Two of these arms carry the bin lid of a small robot vacuum, 200,000 a year. All sizes run from the axis of a fixed 3 mm steel pin. The lid's underside is 3.7 above it, and the lid's two screw bosses, for 2.2 mm screws put in from below, end 1.3 below it, 19 and 40 behind. A fixed panel covers the pin: its rear edge is 8.75 behind, from 1 to 5.5 above, and its lower rim there is 2.2 deep. The arm works in a deck slot 9.6 wide, from 44.5 behind to 7 ahead. The lid must open by 103 degrees and stop against that rim. A shove on the open lid then loads each arm with 0.8 N m.

The pin lies under the panel and the lid behind it, so the arm has to go round the panel's edge. That edge's farthest corner, taken as sharp, is 10.3 from the axis. A swan neck of inner radius 10.6 passes it.

A straight leg, 4 thick, joins neck and pin. It is set 13 degrees off upright, so that at 103 degrees its flat face lies along the rim's underside and stops the lid on a surface.

The neck is 3.8 thick and the arm 9 wide. 800 N mm on that section gives 37 MPa, too near ABS's yield, so the arm is moulded in 30% glass-filled PA6. The neck's end bears on the lid. A foot 3.6 thick takes the two screws in holes of 2.4. The shove bends the foot at the neck with up to 41 MPa, and a sharp inside corner would about double that, too near the 100 or so that damp glass-filled PA6 bears. Both corners are therefore rounded by 0.8, which adds only about half, and makes some 62 MPa.

The outline is the same all through, so the mould parts along the middle; a slide cores the screw holes.

The model, in CadQuery:

```python
"""Hinge arm. About the hinge pin: x forward, y up. Wide open, the leg meets the panel's rim"""

import math
import cadquery as cq

WALL = 1.8  # outer walls
DRAFT = 0.6  # degrees
ROUND = 0.8  # inside corners between foot and neck
LEAD = 0.3  # lead-in chamfer
SMALL_CLEAR = 2.4
DECK_Z = 55.5  # the deck's top, under lid and panel
LID_Z = 60
LID_UNDER = LID_Z - WALL
HINGE_Y = 61
HINGE_Z = 54.5
LID_OPEN = 103
HINGE_PIN_D = 3
ARM_WIDE, NECK_IN, NECK_OUT, LEG, EYE_R, FOOT_Z, FOOT = 9, 10.6, 14.4, 4, 3.3, 53.2, 3.6  # swan-neck hinge arm
ARM_SCREWS_Y = (21, 42)


def polar(r, angle):
    return r * math.cos(math.radians(angle)), r * math.sin(math.radians(angle))


def arc(r, start, end):
    """Middle and end of an arc about the hinge pin."""
    return polar(r, (start + end) / 2), polar(r, end)


def at_height(r, y):
    """The angle at which a circle about the pin reaches height y, behind the pin."""
    return 180 - math.degrees(math.asin(y / r))


def at_leg(r, x):
    """The angle at which a circle about the pin meets the leg's side at x, the leg turned with the open lid."""
    return 180 + LID_OPEN + math.degrees(math.asin(x / r))


ARM_SLOT = (ARM_SCREWS_Y[0] - 4.5, HINGE_Y + 7)

stop = HINGE_Z - DECK_Z


def outline(z, inset=0):
    """The arm's outline at height z, drawn in by inset all round."""
    neck_in, neck_out, eye = NECK_IN + inset, NECK_OUT - inset, EYE_R - inset
    leg_back, leg_front = stop + inset, stop + LEG - inset
    foot_end = ARM_SLOT[0] + 1.2 - HINGE_Y + inset
    foot_top = FOOT_Z - HINGE_Z - inset
    foot_under = FOOT_Z - FOOT - HINGE_Z + inset
    neck_top = LID_UNDER - HINGE_Z - inset

    # above and below the foot's root
    corner = ROUND + inset
    round_r = neck_out + corner
    above = at_height(round_r, foot_top + corner)
    below = at_height(round_r, foot_under - corner)

    return (
        cq.Workplane("XY", origin=(0, 0, z))
        .moveTo(foot_end, foot_top)
        .lineTo(foot_end, foot_under)
        .lineTo(polar(round_r, below)[0], foot_under)
        .tangentArcPoint(polar(neck_out, below), relative=False)
        .threePointArc(*arc(neck_out, below, at_leg(neck_out, leg_front)))
        .lineTo(*polar(eye, at_leg(eye, leg_front)))
        .threePointArc(*arc(eye, at_leg(eye, leg_front), at_leg(eye, leg_back) + 360))
        .lineTo(*polar(neck_in, at_leg(neck_in, leg_back)))
        .threePointArc(*arc(neck_in, at_leg(neck_in, leg_back), at_height(neck_in, neck_top)))
        .lineTo(*polar(neck_out, at_height(neck_out, neck_top)))
        .threePointArc(*arc(neck_out, at_height(neck_out, neck_top), above))
        .tangentArcPoint((polar(round_r, above)[0], foot_top), relative=False)
        .close()
        .val()
    )


# widest halfway, with draft to both sides
half = ARM_WIDE / 2
draft = half * math.tan(math.radians(DRAFT))
arm = cq.Workplane(obj=cq.Solid.makeLoft([outline(-half, draft), outline(0), outline(half, draft)], True))

# the pin hole, with a lead-in at its mouth
pin_hole = HINGE_PIN_D + 0.15
arm = arm.faces(">Z").workplane(origin=(0, 0, 0)).cskHole(pin_hole, pin_hole + 2 * LEAD, 90)

# in the arm, screws run along y
screws = (
    cq.Workplane("XZ")
    .pushPoints([(y - HINGE_Y, 0) for y in ARM_SCREWS_Y])
    .circle(SMALL_CLEAR / 2)
    .extrude(NECK_OUT)
)

result = arm.cut(screws)
```
